Design the crosspiece of a rocking bail that works a breaker's toggle from a cam on the enclosure's door.

Datum: the bail's pivot axis and the box's middle plane.
- The underside lies 97.6 mm from the axis.
- One end sits on a leg's flange, with a captive M4 nut 110 mm from the middle and a 3 mm peg 8 mm to each side of it.
- The other end is welded onto a hinge leaf that reaches to 68.5 mm from the middle. With the screw out, the bridge swings up 100° to free the breaker.
- The toggle, about 12 × 16 mm at its tip, stands through the middle. This part pushes it toward OFF; a yoke welded on top pushes it toward ON.
- The cam's fork, with a 20 mm gap, drops over both pushing faces as the door shuts. It runs 106 to 109 mm from the axis and pushes with up to 150 × 105/78 = 202 N.
- At ON the bridge stands over a door hook, 25 mm wide and 86 mm from the middle.
- Yearly need: 1,500.

One strip has to let the toggle through, push it toward OFF, and still lift away for service.

The bridge is 199.5 × 32 mm, laser-cut from 1.9 mm steel. Its window is 48 mm across the box and 23.7 mm along it. The pushing lip is bent up out of that window, so it needs no extra piece. Laid flat, the lip takes about 20 mm of the 23.7 mm, which leaves no metal for a second one; the opposite lip therefore comes with the yoke.

The lip leans 22° toward the toggle. Its top is then well inside the fork's 20 mm gap, and the fork slides down over it as the door shuts.

Beside the window only 4.8 and 3.5 mm of the width remain, so the steel is S355 rather than a soft sheet grade.

At the screwed end, two 3.3 mm holes fit over the pegs, which take the push along the duct. An open 4.6 mm slot takes the screw. The bridge is zinc plated after its yoke and hinge leaf are welded on.

CAD program (OpenSCAD, mm):

```openscad
// Bridge.

$fn = 96;

STRIP = 1.9;
BAIL_W = 32;
BAIL_Y = 116;
BRIDGE_Z = 97.6;
WINDOW_X = 2.5;
WINDOW_L = 48;
LIP_ROOT = 11.2;
LIP_TOP = 115;
LIP_LEAN = 22;
BAIL_SCREW_Y = 110;
PEG_X = 8;
eps = 1;

function arc(c, r, a0, a1, n = 24) =
    [for (i = [0:n]) let (a = a0 + (a1 - a0) * i / n) c + r * [cos(a), sin(a)]];

function lip_x(level) =
    WINDOW_X - LIP_ROOT + (level - BRIDGE_Z - STRIP / 2) * tan(LIP_LEAN);

// Sheet bent up from the flat; the inside radius is one thickness.
module lip_section(z, root) {
    bend = 1.5 * STRIP;
    c = [lip_x(z) - bend * tan((90 - LIP_LEAN) / 2), z + bend];
    top = [lip_x(LIP_TOP), LIP_TOP];
    across = STRIP / 2 * [cos(LIP_LEAN), -sin(LIP_LEAN)];
    polygon(concat(
        [[root, z - STRIP / 2]],
        arc(c, 2 * STRIP, -90, -LIP_LEAN),
        [top + across, top - across],
        arc(c, STRIP, -LIP_LEAN, -90),
        [[root, z + STRIP / 2]]
    ));
}

// The lip that leans over the window, pushes the toggle and leads the cam in as the door shuts.
module lip(z, root) {
    end = WINDOW_L / 2 - 2.5;
    slope = 7 / 10;
    difference() {
        rotate([90, 0, 0])
            linear_extrude(2 * end, center = true)
                lip_section(z, root);
        translate([lip_x(LIP_TOP), 0, LIP_TOP])
            rotate([0, LIP_LEAN, 0])
                rotate([90, 0, 90])
                    linear_extrude(2 * STRIP, center = true)
                        polygon([
                            [end - 10 - eps / slope, eps],
                            [end + eps, -7 - eps * slope],
                            [end + eps, eps]
                        ]);
    }
}

module plate() {
    difference() {
        translate([-BAIL_W / 2, -82])
            square([BAIL_W, BAIL_Y + 1.5 + 82]);
        // window
        translate([-11.2, -WINDOW_L / 2])
            square([11.2 + 12.5, WINDOW_L]);
        // slot, open at the bail end
        offset(r = 2.2) offset(delta = -2.2)
            translate([-2.3, BAIL_SCREW_Y - 2.3])
                square([4.6, 20]);
        for (x = [-PEG_X, PEG_X])
            translate([x, BAIL_SCREW_Y])
                circle(d = 3.3);
    }
}

union() {
    translate([0, 0, BRIDGE_Z])
        linear_extrude(STRIP)
            plate();
    lip(BRIDGE_Z + STRIP / 2, -13);
}
```
